A small camera, 17.85 mm across and 18 mm long, must look back along the right side of a delivery vehicle from a housing that stands out like a wing mirror, no farther than 650 mm from the vehicle's middle. The side panel's outer face is 440 mm from the middle; measured ahead of the axles' midpoint and up from the ground, 3.5 mm tapping screws come through it from inside at 604 mm, at heights of 675 and 755 mm, with a 12 mm cable hole between them. The camera's centre belongs 80 mm out from the panel at 715 mm height, a removable nose panel begins about 642 mm ahead at that height and must stay 1 mm clear, and 20 a year are needed for rain and sun.

A hollow, tapered shell in this number is printed in nylon, which needs no mould and takes paint.

The pod reaches 578 mm from the middle, 138 mm beyond the panel. That leaves room round the camera and stays well inside the limit. It is 68 mm long and 158 mm high at its root, with walls of 2.5 mm that thicken to 3.5 mm at the cut-away corner. It narrows outward, its lower outer corner is cut away, and its edges are rounded at 7 mm, since people will brush against it.

The side toward the panel is open for the cable. Two bars 10 mm high cross the inside there, each with a 2.8 mm pilot hole 16 mm deep, so the screws are hidden and can't be undone from outside.

The camera sits in an 18 mm hole in the rear face, with 0.15 mm to spare for sealant. Printed and painted holes come out tight, so this one is reamed to size last. The taper turns that face about 3° outward, so the camera looks slightly away from the panel. Where the pod would overlap the nose it is cut back to leave 1 mm, and the nose comes off without touching it. Rain gets in through that gap and would stand on a closed floor, so a 5 mm hole drains it, 10 mm out from the panel. A parking sensor 20 mm across sits in the panel below, 608 mm ahead of the axles' midpoint, so the hole is at 588 mm and its drips fall behind the sensor.

CAD program (build123d, mm):

```python
"""Right pod."""

import functools
import math
from build123d import *

FLANK_Y = 440
EAVE_Z = 1020
TAPPING_PILOT = {3.5: 2.8, 4.8: 3.8}
SEAM = 0.5
PILLAR_X, PILLAR_Z, PILLAR_LEAN = -687, 408, 6.8
CHEEK_CAMERA_D = 18
POD_X, POD_Z, POD_TIP_Y, POD_SCREW_X, POD_SCREW_Z = (-646, -574), (634, 792), 578, -604, (675, 755)
Y = Vector(0, 1, 0)
Z = Vector(0, 0, 1)
STANDING = (Align.CENTER, Align.CENTER, Align.MIN)
CUT, COMMON = Mode.SUBTRACT, Mode.INTERSECT


def cos(a):
    return math.cos(math.radians(a))


def sin(a):
    return math.sin(math.radians(a))


def tan(a):
    return math.tan(math.radians(a))


def block(x0, x1, y0, y1, z0, z1, mode=Mode.ADD):
    with Locations(((x0 + x1) / 2, (y0 + y1) / 2, (z0 + z1) / 2)):
        Box(abs(x1 - x0), abs(y1 - y0), abs(z1 - z0), mode=mode)


def boss(d, at, along, length, mode=Mode.ADD):
    with Locations(Plane(at, z_dir=along)):
        Cylinder(d / 2, length, align=STANDING, mode=mode)


def hole(d, at, along, depth, point=False):
    """A hole from at; a drilled blind one ends in the drill's point."""
    boss(d, at, along, depth, CUT)
    if point:
        with Locations(Plane(Vector(at) + Vector(along) * depth, z_dir=along)):
            Cone(d / 2, 0, d / 2 / tan(59), align=STANDING, mode=CUT)


def prism(points, plane, amount, radius=0, mode=Mode.ADD):
    """Extrudes a polygon; a corner is rounded by its third number, or else by radius."""
    with BuildSketch(plane) as outline:
        with BuildLine():
            Polyline([p[:2] for p in points], close=True)
        make_face()
        for x, y, r in [(*p, radius)[:3] for p in points]:
            if r:
                fillet(outline.vertices().sort_by_distance((x, y, 0))[0], r)
    extrude(outline.sketch, amount, dir=plane.z_dir, mode=mode)


def pad(width, height, radius, plane, amount, centre=(0, 0), mode=Mode.ADD):
    """Extrudes a rounded rectangle."""
    with BuildSketch(plane) as outline:
        with Locations(centre):
            RectangleRounded(width, height, radius)
    extrude(outline.sketch, amount, mode=mode)


def pillar_x(z): return PILLAR_X + (z - PILLAR_Z) * tan(PILLAR_LEAN)


NOSE_SEAM = Plane((pillar_x(0) + 8, 0, 0), x_dir=(0, -1, 0), z_dir=(-cos(PILLAR_LEAN), 0, sin(PILLAR_LEAN)))


def pod_body(inset):
    (front, back), (low, high), root, tip = POD_X, POD_Z, FLANK_Y - 20, POD_TIP_Y - inset
    with BuildPart() as pod:
        outline = [(-root, low + inset), (36 - tip, low + inset), (-tip, low + 46 + inset), (-tip, high - 8 - inset), (34 - tip, high - inset), (-root, high - inset)]
        prism(outline, Plane.YZ.offset(front - 9), back - front + 18)
        prism([(front + inset, -root), (front + 24 + inset, -tip - 9), (back - 9 - inset, -tip - 9), (back - inset, -root)], Plane.XY.offset(low - 9), high - low + 18, mode=COMMON)
        fillet(pod.edges().filter_by(lambda e: e.center().Y < -root - 1), 7 - inset)
    return pod.part


def pod_camera_plane():
    """The camera looks back along the flank from the pod's rear face."""
    slope = 9 / (POD_TIP_Y + 9 - FLANK_Y + 20)
    return Plane((POD_X[1] - 100 * slope, 20 - FLANK_Y - 100, sum(POD_SCREW_Z) / 2), x_dir=Z, z_dir=(1, -slope, 0))


@functools.cache
def make_left_pod():
    with BuildPart() as pod:
        add(pod_body(0))
        add(pod_body(2.5), mode=CUT)
        block(-700, -500, -FLANK_Y, -400, 600, 830, CUT)
        for z in POD_SCREW_Z:
            block(POD_X[0] + 4.5, POD_X[1] - 3.2, -FLANK_Y - 16, -FLANK_Y, z - 5, z + 5)
            hole(TAPPING_PILOT[3.5], (POD_SCREW_X, -FLANK_Y, z), -Y, 16)
        add(pod_body(0), mode=COMMON)
        pad(2 * (FLANK_Y + 2 * SEAM), 2 * EAVE_Z, 1, NOSE_SEAM.offset(-2 * SEAM), 60, mode=CUT)  # clear of the nose surround
        plane = pod_camera_plane()
        hole(CHEEK_CAMERA_D, plane.offset(1).origin, -plane.z_dir, 6)
        hole(5, (POD_X[1] - 14, -FLANK_Y - 10, POD_Z[0] - 1), Z, 5)  # drains the floor, behind the parking sensor in the panel below
    return pod.part


piece = make_left_pod()

with BuildPart() as part:
    mirror(piece, Plane.XZ)

result = part.part
```
